This is the middle section of a micro servo's case, 22.8 x 12.2 mm outside, between covers that meet it 4.7 and 15.8 mm above the base. From the output axis, x runs from -16.7 to 6.1. It guides a 1.27 mm output shaft at x = 0 and holds a 1.17 mm gear pin at -5.85, its foot at height 14.4 and the gears' thrust face at 16.5. A 10 x 8 mm motor at -11.55 seats at 15.2 with a 4.0 mm boss. A 9.9 mm potentiometer at x = 0 seats at 13.7 and has two snap hooks 2 mm wide, 7 mm apart over their outer faces. Below lies a 0.8 mm board, underside at 2.4, with leads reaching 1.9. Four 1 mm screws pass at x = -15.05 and 4.45, y = ±4.45, inside 2.7 mm posts of the top cover. The pin takes about 50 N sideways at stall. 20,000 a year, used indoors.

The part has to hold three gear centres and locate nearly everything else, so it is one ABS moulding, with the seats of pin, shaft and motor reamed in one jig afterwards.

A 1.4 mm deck closes the top. A 3 mm boss deepens it for the pin, which gets a 1.15 seat 2.1 deep. The shaft gets a 1.3 bore. Ribs under the deck tie the bosses to the walls and form the potentiometer's seat. Two windows pass its hooks, which catch on ledges sunk 0.1 mm.

Walls are 1.05 with half a degree of draft. Two 0.98 ribs part motor and potentiometer. They run on below the rim as tongues that pilot the bottom cover, then as pegs down to 1.4. That is 0.5 mm past the leads' tips, so the pegs find the board first. On top, a 2.3 mm high guide fits between two posts and clocks the top cover as it comes down.

CAD program (FreeCAD, mm):

```python
"""Middle case."""

import math
import FreeCAD as App
import Part
from FreeCAD import Vector

CASE_L = 22.8
CASE_W = 12.2
CASE_H = 22.5
AXIS_END = 6.1  # output axis to the near end of the case
CASE_X = AXIS_END - CASE_L / 2
WALL = 1.05
DRAFT = 0.5
CORNER = 0.6
SEAM_LOW, SEAM_HIGH = 4.7, 15.8
DECK_LOW, DECK_TOP, SPIGOT_PLAY = 14.9, 16.3, 0.03
POCKET_PLAY = 0.11  # a side, at the mouth; the draft all but closes it at the deck
MOTOR_SEAT = 15.2  # the motor's face lies in a recess of the deck
POT_SEAT, SEAT_RIB_X = 13.7, 3.2  # the potentiometer's face lies on two crossed ribs under the deck
RIB_GAP = 6.0  # between the two ribs that part motor and potentiometer
WHEEL_ROOM_D = 10.25  # walls and posts are scalloped round the wheels
BOSS_D, PIN_BOSS_TOP, GUIDE_TOP, LEAD_IN = 3.0, 16.5, 18.6, 0.3
PIN_SEAT = 1.15
SHAFT_BEARING = 1.3
SCREW_INSET = 1.65
POST_D = 2.7
GROOVE_D = 1.25
SCREW_HOLE = 1.15
SCREWS = [(CASE_X + i * (CASE_L / 2 - SCREW_INSET), j * (CASE_W / 2 - SCREW_INSET)) for i in (-1, 1) for j in (-1, 1)]
MODULE = 0.3  # the first two stages are no finer than the others, so that one hob cuts them all
MOTOR_PINION, FIRST_WHEEL = 7, 31  # teeth
PINION, WHEEL = 8, 31
PIN_X = -MODULE * (WHEEL + PINION) / 2
MOTOR_X = PIN_X - MODULE * (FIRST_WHEEL + MOTOR_PINION) / 2
PIN_Z = 14.4
MOTOR_D = 10.0
MOTOR_AF = 8.0
MOTOR_L = 12.0
MOTOR_BOSS_D = 4.0
POT_TAIL = 6.35
HOOK_Y = 3.5
HOOK_W = 2.0
HOOK_PLAY = 0.05
WINDOW_W = 1.1
LEDGE_W, LEDGE_DROP = 0.6, 0.1  # the barbs catch on ledges, sunk so that they have room to spring out
BOARD_T = 0.8
BOARD_Z = MOTOR_SEAT - MOTOR_L - BOARD_T
BOARD_PLAY = 0.35  # above and below: the board goes where the motor's length puts it
PEG_Y = 4.5
PEG_Z = 1.4
PEG_W = 1.04
RIB_X = (MOTOR_X + MOTOR_AF / 2 - POT_TAIL) / 2
RIB_T = -POT_TAIL - MOTOR_X - MOTOR_AF / 2 - 2 * POCKET_PLAY
Z_AXIS = Vector(0, 0, 1)


def turned(shape, x):
    """A copy, turned half round about the upright axis through (x, 0)."""
    return shape.rotated(Vector(x, 0, 0), Z_AXIS, 180)


def centred_box(length, width, height, x, y, z):
    """A box centred on (x, y) that stands on z."""
    return Part.makeBox(length, width, height, Vector(x - length / 2, y - width / 2, z))


def rectangle(length, width, corner, x, y, z):
    """The outline of a rectangle centred on (x, y), with round corners if corner is not 0."""
    a, b = length / 2 - corner, width / 2 - corner
    centres = [Vector(x + i * a, y + j * b, z) for i, j in ((1, 1), (-1, 1), (-1, -1), (1, -1))]
    if not corner:
        return Part.makePolygon(centres + centres[:1])
    arcs = [Part.makeCircle(corner, c, Z_AXIS, 90 * k, 90 * k + 90) for k, c in enumerate(centres)]
    edges = []
    for k, arc in enumerate(arcs):
        edges += [Part.makeLine(arcs[k - 1].Vertexes[-1].Point, arc.Vertexes[0].Point), arc]
    return Part.Wire(edges)


def drafted(length, width, height, taper, x, z, corner=0):
    """A block centred on (x, 0) that stands on z and narrows upwards."""
    inset = height * math.tan(math.radians(taper))
    low = rectangle(length, width, corner, x, 0, z)
    high = rectangle(length - 2 * inset, width - 2 * inset, corner - inset if corner else 0, x, 0, z + height)
    return Part.makeLoft([low, high], True, True)


def flatted(d, across, height, taper, z):
    """A drafted round at the motor with two flats, which face +x and -x."""
    inset = height * math.tan(math.radians(taper))
    cone = Part.makeCone(d / 2, d / 2 - inset, height, Vector(MOTOR_X, 0, z))
    return cone.common(drafted(across, d + 1, height, taper, MOTOR_X, z))


def pocket_rib(height):
    """The rib on the +y side between motor and potentiometer, which thickens upwards."""
    grow = height * math.tan(math.radians(DRAFT))
    left, right, end = RIB_X - RIB_T / 2, RIB_X + RIB_T / 2, RIB_GAP / 2
    low, high = SEAM_LOW, SEAM_LOW + height
    web = Part.makePolygon([
        Vector(left, end, low), Vector(right, end, low),
        Vector(right + grow, end, high), Vector(left - grow, end, high), Vector(left, end, low)])
    nose = Part.makePolygon([
        Vector(left, end, low), Vector(left, end, high), Vector(left, end - grow, high), Vector(left, end, low)])
    parts = [Part.Face(web).extrude(Vector(0, CASE_W / 2, 0)), Part.Face(nose).extrude(Vector(RIB_T, 0, 0))]
    for x, angle in ((left, 180), (right, 270)):
        corner = Vector(x, end, low)
        parts.append(Part.makeCone(0, grow, height, corner, Z_AXIS, 90).rotated(corner, Z_AXIS, angle))
    return parts


def pocket():
    """The inside of the lower case, eased round the motor, with a groove in each corner for a screw."""
    height = DECK_LOW - SEAM_LOW
    inset = height * math.tan(math.radians(DRAFT))
    room = drafted(CASE_L - 2 * WALL, CASE_W - 2 * WALL, height, DRAFT, CASE_X, SEAM_LOW, GROOVE_D / 2)
    motor = flatted(MOTOR_D + 2 * POCKET_PLAY, MOTOR_AF + 2 * POCKET_PLAY, height, DRAFT, SEAM_LOW)
    grooves = [Part.makeCone(GROOVE_D / 2, GROOVE_D / 2 - inset, height, Vector(x, y, SEAM_LOW)) for x, y in SCREWS[:2]]
    grooves += [turned(groove, CASE_X) for groove in grooves]
    ribs = pocket_rib(height)
    ribs += [turned(rib, RIB_X) for rib in ribs]
    return room.fuse([motor] + grooves).removeSplitter().cut(ribs)


def bevelled_round(radius, top_radius, height, x, y, z):
    """A cylinder that stands on z and runs at 45 degrees to another radius at its top."""
    bevel = abs(top_radius - radius)
    low = Part.makeCylinder(radius, height - bevel, Vector(x, y, z))
    return low.fuse(Part.makeCone(radius, top_radius, bevel, Vector(x, y, z + height - bevel)))


def room(play, z, height, bevel):
    """The inside of the top cover, between its four screw posts, with a bevel round the top."""
    block = centred_box(CASE_L - 2 * (WALL + play), CASE_W - 2 * (WALL + play), height, CASE_X, 0, z)
    block = block.makeChamfer(bevel, [e for e in block.Edges if e.CenterOfMass.z > z + height - 0.01])
    post_r, wheel_r = POST_D / 2 + play, WHEEL_ROOM_D / 2 - play
    posts = [bevelled_round(post_r, post_r + bevel, height, x, y, z) for x, y in SCREWS[2:]]
    posts += [turned(post, CASE_X) for post in posts]
    wheels = [turned(bevelled_round(wheel_r, wheel_r - bevel, height, x, 0, z), x) for x in (0, PIN_X)]
    return block.cut(posts).fuse(wheels).removeSplitter()


def countersunk(radius, sink_radius, depth, x, z):
    """A hole down from z with an 82 degree countersink."""
    sink = (sink_radius - radius) / math.tan(math.radians(41))
    hole = Part.makeCylinder(radius, depth, Vector(x, 0, z - depth))
    return hole.fuse(Part.makeCone(radius, sink_radius, sink, Vector(x, 0, z - sink)))


case = drafted(CASE_L, CASE_W, SEAM_HIGH - SEAM_LOW, DRAFT, CASE_X, SEAM_LOW, CORNER)

# the deck is the top cover's spigot
case = case.fuse(room(SPIGOT_PLAY, SEAM_HIGH, DECK_TOP - SEAM_HIGH, 0.2)).removeSplitter()

# pockets for motor and potentiometer, with a rib from each side between them
case = case.cut(pocket())
case = case.cut(flatted(MOTOR_D, MOTOR_AF, MOTOR_SEAT - DECK_LOW, 15, DECK_LOW))

# lead-in of each pocket
for start, end in (
    (MOTOR_X - MOTOR_AF / 2 - POCKET_PLAY, RIB_X - RIB_T / 2 - LEAD_IN),
    (RIB_X + RIB_T / 2 + LEAD_IN, AXIS_END - WALL),
):
    case = case.cut(drafted(
        end - start + 2 * LEAD_IN, CASE_W - 2 * (WALL - LEAD_IN), 1.5 * LEAD_IN, 45, (start + end) / 2, SEAM_LOW))

# tongues pilot the bottom cover
tongue, tongue_z = CASE_W / 2 - WALL - SPIGOT_PLAY - RIB_GAP / 2, BOARD_Z + BOARD_T + BOARD_PLAY
for side in (-1, 1):
    block = centred_box(RIB_T, tongue, SEAM_LOW - tongue_z, RIB_X, side * (RIB_GAP + tongue) / 2, tongue_z)
    block = block.makeChamfer(LEAD_IN, [
        e for e in block.Edges if e.CenterOfMass.z < tongue_z + 0.01 and e.BoundBox.YLength < 0.01])
    peg = Part.Face(rectangle(RIB_T, PEG_W, 0.35, RIB_X, side * PEG_Y, PEG_Z))
    peg = peg.extrude(Vector(0, 0, tongue_z + LEAD_IN - PEG_Z))
    peg = peg.makeChamfer(LEAD_IN, [e for e in peg.Edges if e.CenterOfMass.z < PEG_Z + 0.01])
    case = case.fuse(block.fuse(peg).removeSplitter())

# bosses of pin and shaft, and the ribs that tie them to the walls
seat_h = DECK_LOW - POT_SEAT
bosses = [Part.makeCylinder(BOSS_D / 2, seat_h, Vector(x, 0, POT_SEAT)) for x in (PIN_X, 0)]
bosses.append(Part.makeBox(AXIS_END - WALL / 2 - PIN_X, WALL, seat_h, Vector(PIN_X, -WALL / 2, POT_SEAT)))
bosses.append(centred_box(WALL, CASE_W - WALL, seat_h, SEAT_RIB_X, 0, POT_SEAT))
bosses.append(Part.makeCylinder(BOSS_D / 2, PIN_BOSS_TOP - DECK_TOP, Vector(PIN_X, 0, DECK_TOP)))

# a guide between two of the top cover's posts clocks it before the pin enters
guide = drafted(
    WALL, CASE_W - 2 * (SCREW_INSET + SPIGOT_PLAY) - POST_D - 0.04, GUIDE_TOP - DECK_TOP, DRAFT, SCREWS[0][0], DECK_TOP)
guide = guide.makeChamfer(2 * LEAD_IN, [
    e for e in guide.Edges if e.CenterOfMass.z > GUIDE_TOP - 0.01 and e.BoundBox.YLength < 0.01])
case = case.fuse(bosses + [guide]).removeSplitter()

case = case.cut(countersunk(PIN_SEAT / 2, PIN_SEAT / 2 + 0.15, PIN_BOSS_TOP - PIN_Z, PIN_X, PIN_BOSS_TOP))
case = case.cut(countersunk(SHAFT_BEARING / 2, SHAFT_BEARING / 2 + 0.1, DECK_TOP, 0, DECK_TOP))
case = case.cut(Part.makeCylinder(MOTOR_BOSS_D / 2, CASE_H, Vector(MOTOR_X, 0, 0)))
case = case.cut(Part.makeCone(MOTOR_BOSS_D / 2 + 0.15, MOTOR_BOSS_D / 2, 0.15, Vector(MOTOR_X, 0, MOTOR_SEAT)))
for side in (-1, 1):
    case = case.cut(centred_box(
        HOOK_W + 2 * HOOK_PLAY, WINDOW_W, DECK_TOP - DECK_LOW, 0, side * (HOOK_Y - WINDOW_W / 2), DECK_LOW))
    case = case.cut(centred_box(
        HOOK_W + 2 * HOOK_PLAY, LEDGE_W, LEDGE_DROP, 0, side * (HOOK_Y + LEDGE_W / 2), DECK_TOP - LEDGE_DROP))
for x, y in SCREWS:
    case = case.cut(Part.makeCylinder(SCREW_HOLE / 2, CASE_H, Vector(x, y, 0)))

result = case.removeSplitter()
Part.show(result)
```
